When a child holds a walking toy's leg, the crankshaft must stop while its acetal gear keeps turning, and this part makes that link: it must carry 44 N mm, yet let go below 76. It's fixed to a knurled 4 mm seat, 5.5 mm long, that starts at the shoulder of a 4.6 mm barrel. The gear turns free on the barrel, with the floor of its 14 mm wide, 5 mm deep recess level with that shoulder, and will be cut to match this part; a spring presses it on with 8.4 N, rising by 1.5 N per mm, and it can back off 2.2 mm. We need 100,000 a year, for greased running.

The slip torque sets the tooth form. Six sloping teeth, 0.6 mm high on ramps 0.75 mm long, rise at 39 degrees. They're parallel-sided, so when the gear twists they touch first at their outer end, 5.4 mm from the axis. With 9.3 N at the crest, the torque is 9.3 × 5.4 × tan(39° + friction angle): 49 N mm at friction 0.1 and 60 at 0.2, inside the window both times. The 0.6 mm lift is well within the 2.2 mm.

I mould it in nylon, which is tough under repeated clicking and wears less against acetal than acetal would. The 12 mm disc clears the recess, and a 7.6 mm hub gives the 3.92 mm bore its full 5.5 mm of grip on the knurl. The teeth are cut away inside 6.1 mm, so they clear the barrel and the disc seats on its shoulder.

The part in FreeCAD (millimetres):

```python
"""Clutch dog. Pressed on its knurled seat up to the barrel's shoulder, which sets the spring."""

import math
import FreeCAD as App
import Part
from FreeCAD import Vector

DRAFT = 1
BARREL_D, DOG_SEAT_D = 4.6, 4  # the shaft steps down from gear to dog to journal, so that no bore is forced over the dog's knurl
CLUTCH_R, CLUTCH_LIFT, CLUTCH_RAMP, CLUTCH_LAND = 5.4, 0.6, 0.75, 0.6
DOG_LENGTH = 5.5
X_AXIS = Vector(1, 0, 0)


def peg(d, start, end, draft=0):
    """A round boss, pin or hole along the x axis."""
    base = Vector(start, 0, 0)
    high = end - start
    if draft:
        return Part.makeCone(d / 2, d / 2 - high * math.tan(math.radians(draft)), high, base, X_AXIS)
    return Part.makeCylinder(d / 2, high, base, X_AXIS)


def clutch_teeth(radius):
    """Six sloping teeth on the face x = 0, which ride out of their grooves against the spring."""
    crest, root = CLUTCH_LAND / 2, CLUTCH_LAND / 2 + CLUTCH_RAMP
    points = [(0, -root), (0, root), (-CLUTCH_LIFT, crest), (-CLUTCH_LIFT, -crest)]
    profile = Part.makePolygon([Vector(x, y, -radius) for x, y in points + points[:1]])
    bar = Part.Face(profile).extrude(Vector(0, 0, 2 * radius))
    bars = [bar.rotated(Vector(0, 0, 0), X_AXIS, 60 * k) for k in range(3)]
    return bars[0].multiFuse(bars[1:])


body = peg(12, 0, 2.2, DRAFT).fuse(peg(7.6, 2.2, DOG_LENGTH, DRAFT))
body = body.cut(peg(DOG_SEAT_D - 0.08, 0, DOG_LENGTH))
teeth = clutch_teeth(CLUTCH_R).cut(peg(BARREL_D + 1.5, -1, 0))

result = body.fuse(teeth).removeSplitter()
Part.show(result)
```
